- Job: the front of a floor cabinet at which an operator works. It holds the controls and frames a drawer.
- Datum: x = 0 middle, y rearward from the hood's face, z up from the floor.
- Side skins, inner faces x = ±423, have legs rounded to 25 mm; their front faces end at x = ±305. Their edges fix a 45 degree slope from (y -330, z 720) to (y -255, z 795). From y = -251 rearward their top edges turn in as flanges to x = ±375, z = 793 to 795.
- The worktop deck starts at y = -180, top z = 795. The knee recess's ceiling ends at y = -310, z = 618 to 620.
- Drawer front: 569 x 56 mm, centred at z = 667.5, flush.
- On the slope: control plate 660 x 88 mm at x = 43, held by eight M3 screws, with switches behind it; keypad at x = -345, body 65 x 63 mm, M4 studs 82 mm apart up the slope.
- Hands lean on it.
- 120 a year.

Worktop edge, slope and fascia meet where the operator leans, so I want no seams between them. One sheet of 2 mm DC01 is laser-cut and folded four times, with a 2 mm inside radius, then welded to the side skins and coated.

The top strip ends 1 mm short of the deck. At the bottom a 20 mm lip turns in to meet the knee recess's ceiling and stiffens the narrow band under the drawer.

The drawer opening is 574 x 61 mm, which gives 2.5 mm all round. The fascia stops at x = ±305, where the rounded legs take over. The slope runs on to ±423, and its lower corners are part ellipses, because that is how a round leg looks when cut at 45 degrees.

A 620 x 56 mm window clears the switches; eight 4.2 mm holes beside it take M3 clinch nuts. The keypad has a 66 x 64 mm window and two 4.5 mm holes.

The top strip's rear edge spans 750 mm, 74 mm behind the slope's fold, and above the control window only 25 mm of slope keeps it from twisting. If it were flat, and without the control plate's help, a hand's 200 N in the middle of that edge would press it down about 8 mm. So the fourth fold turns the edge down by 30 mm. Strip and edge then bend as an angle of about 8800 mm4, and between its welded ends it gives 200 x 750³ / (48 x 210000 x 8800), about 1 mm. The fold's round widens the joint with the deck from 1 mm to 5 mm at the top.

Beyond x = ±375 the folded sheet's slope stops 4 mm short of the worktop's edge, clear of the fold, and the side skins' flanges start 4 mm behind it. That alone would leave a slot 48 mm long and about 7 mm wide at each end, where hands lean. A 48 x 6 mm strip of the same sheet is welded into each once the console stands between the skins. It is set level with the fold's crown, because between the slot's edges it would lie 1.2 mm too low, and is then ground to the fold's round. The model shows it finished, as the fold carried on to ±423.

The model, in FreeCAD:

```python
"""Console."""

import math
import FreeCAD as App
import Part
from FreeCAD import Vector

SKIN = 2
HALF = 425
FRONT = -330
DECK = 795
SLOPE = 75  # rise and run of the console's 45 degree face
LEG_R = 25
KNEE_X = 280
KNEE_Z = 618
PILLAR = 50
INNER = HALF - PILLAR
JAMB = 20
EDGE_LIP = 30  # the worktop strip's rear edge, turned down to stiffen it
DRAWER_X = 287
DRAWER_Z = (637, 698)
KEYPAD_X, KEYPAD = -345, (82, 100)
CONTROL_X, CONTROL = 43, (660, 88)
BED_Y = (-180, 598)
CLEAR = {3: 3.4, 4: 4.5, 5: 5.5, 6: 6.6, 8: 9, 10: 11}
CLINCH = {3: (4.2, 6.3, 1.5), 4: (5.4, 7.9, 2), 5: (6.4, 8.7, 2), 6: (8.7, 11, 4)}  # hole, body, height


def pm(half, middle=0):
    return (middle - half, middle + half)


def grid(xs, ys):
    return [(x, y) for x in xs for y in ys]


def span(pair):
    return pair[1] - pair[0]


def block(xs, ys, zs):
    return Part.makeBox(abs(span(xs)), abs(span(ys)), abs(span(zs)), Vector(min(xs), min(ys), min(zs)))


def drill(frame, points, d, deep):
    return [Part.makeCylinder(d / 2, deep, Vector(x, y, -deep)).transformed(frame.toMatrix()) for x, y in points]


def prism(points):
    """An outline through (x, y) or (x, y, corner radius)."""
    corners = []
    for before, point, after in zip([points[-1], *points[:-1]], points, [*points[1:], points[0]]):
        corner = Vector(*point[:2])
        a = (Vector(*before[:2]) - corner).normalize()
        b = (Vector(*after[:2]) - corner).normalize()
        r = point[2] if len(point) > 2 else 0
        half = a.getAngle(b) / 2
        reach = r / math.tan(half)
        middle = corner + (a + b).normalize() * (r / math.sin(half) - r)
        corners.append((corner + a * reach, middle, corner + b * reach, r))
    edges = []
    for last, (start, middle, end, r) in zip([corners[-1], *corners[:-1]], corners):
        edges.append(Part.LineSegment(last[2], start).toShape())
        if r:
            edges.append(Part.Arc(start, middle, end).toShape())
    return Part.Face(Part.Wire(edges))


def ribbon(path, t):
    """The section of a folded sheet: its face follows (x, y, radius of that face), its metal lies to the left."""
    ways = [(Vector(*b[:2]) - Vector(*a[:2])).normalize() for a, b in zip(path, path[1:])]
    back = []
    for point, a, b in zip(path, [ways[0], *ways], [*ways, ways[-1]]):
        shift = Vector(-a.y - b.y, a.x + b.x, 0) * (t / (1 + a.dot(b)))
        back.append((point[0] + shift.x, point[1] + shift.y, point[2] - math.copysign(t, a.cross(b).z) if len(point) > 2 else 0))
    return prism([*path, *back[::-1]])


def window(x, width, height, r):
    (left, right), (low, high) = pm(width / 2, x), pm(height / 2)
    return prism([(left, low, r), (right, low, r), (right, high, r), (left, high, r)])


RAMP = App.Placement(Vector(0, FRONT + SLOPE / 2, DECK - SLOPE / 2), App.Rotation(Vector(1, 0, 0), 45))  # the middle of the console's slope
CONTROL_SCREWS = grid([CONTROL_X + 212 * k for k in (-1.5, -0.5, 0.5, 1.5)], pm(CONTROL[1] / 2 - 8))
KEYPAD_STUDS = grid([KEYPAD_X], pm(41))


def make_console():
    """Fascia, slope and the worktop's front strip. x = 0 in the middle, y and z as on the machine."""
    wide, fascia, run = HALF - SKIN, KNEE_X + LEG_R, SLOPE / math.sqrt(2)
    inward = Vector(0, 0, -SKIN)
    path = [(BED_Y[0] - 1, DECK - EDGE_LIP), (BED_Y[0] - 1, DECK, 2 * SKIN), (FRONT + SLOPE, DECK, 2 * SKIN), (FRONT, DECK - SLOPE, 2 * SKIN), (FRONT, KNEE_Z, 2 * SKIN), (FRONT + JAMB, KNEE_Z)]
    section = App.Placement(Vector(-wide, 0, 0), App.Rotation(Vector(1, 1, 1), 120))  # x along y, y along z
    console = ribbon(path, SKIN).extrude(Vector(0, 0, 2 * wide)).transformed(section.toMatrix())  # beyond INNER the upper fold is a strip, welded in and ground
    cuts = []
    for side in (-1, 1):
        cuts.append(block((side * fascia, side * HALF), (FRONT, FRONT + SLOPE / 2), (KNEE_Z, DECK - SLOPE / 4)))
        cuts.append(block((side * INNER, side * HALF), (FRONT + SLOPE + 4, BED_Y[0]), (DECK - EDGE_LIP, DECK)))  # the side skins' flanges lie here
    console = console.cut(cuts)

    # the slope: its corners follow the legs'
    corner, low = LEG_R - SKIN, SKIN * math.sqrt(2) - run
    rise = corner * math.sqrt(2)
    arcs = []
    for side in (-1, 1):
        centre = Vector(side * (wide - corner), low + rise, 0)
        ellipse = Part.Ellipse(centre + Vector(0, rise, 0), centre + Vector(side * corner, 0, 0), centre)
        arcs.append(Part.ArcOfEllipse(ellipse, math.pi / 2, math.pi).toShape())
    sides = Part.makePolygon([
        Vector(wide, low + rise, 0),
        Vector(wide, run - 4, 0),
        Vector(-wide, run - 4, 0),
        Vector(-wide, low + rise, 0),
    ])
    bottom = Part.LineSegment(Vector(corner - wide, low, 0), Vector(wide - corner, low, 0)).toShape()
    slope = Part.Face(Part.Wire([bottom, arcs[1], *sides.Edges, arcs[0]]))
    console = console.fuse(slope.extrude(inward).transformed(RAMP.toMatrix())).removeSplitter()

    cuts = [block(pm(DRAWER_X), (FRONT, FRONT + SKIN), DRAWER_Z)]
    windows = [
        window(CONTROL_X, CONTROL[0] - 40, CONTROL[1] - 32, 5),
        window(KEYPAD_X, KEYPAD[0] - 16, KEYPAD[1] - 36, 2),
    ]
    cuts += [face.extrude(inward).transformed(RAMP.toMatrix()) for face in windows]
    cuts += drill(RAMP, CONTROL_SCREWS, CLINCH[3][0], SKIN)
    cuts += drill(RAMP, KEYPAD_STUDS, CLEAR[4], SKIN)
    return console.cut(cuts).removeSplitter()


result = make_console()
Part.show(result)
```
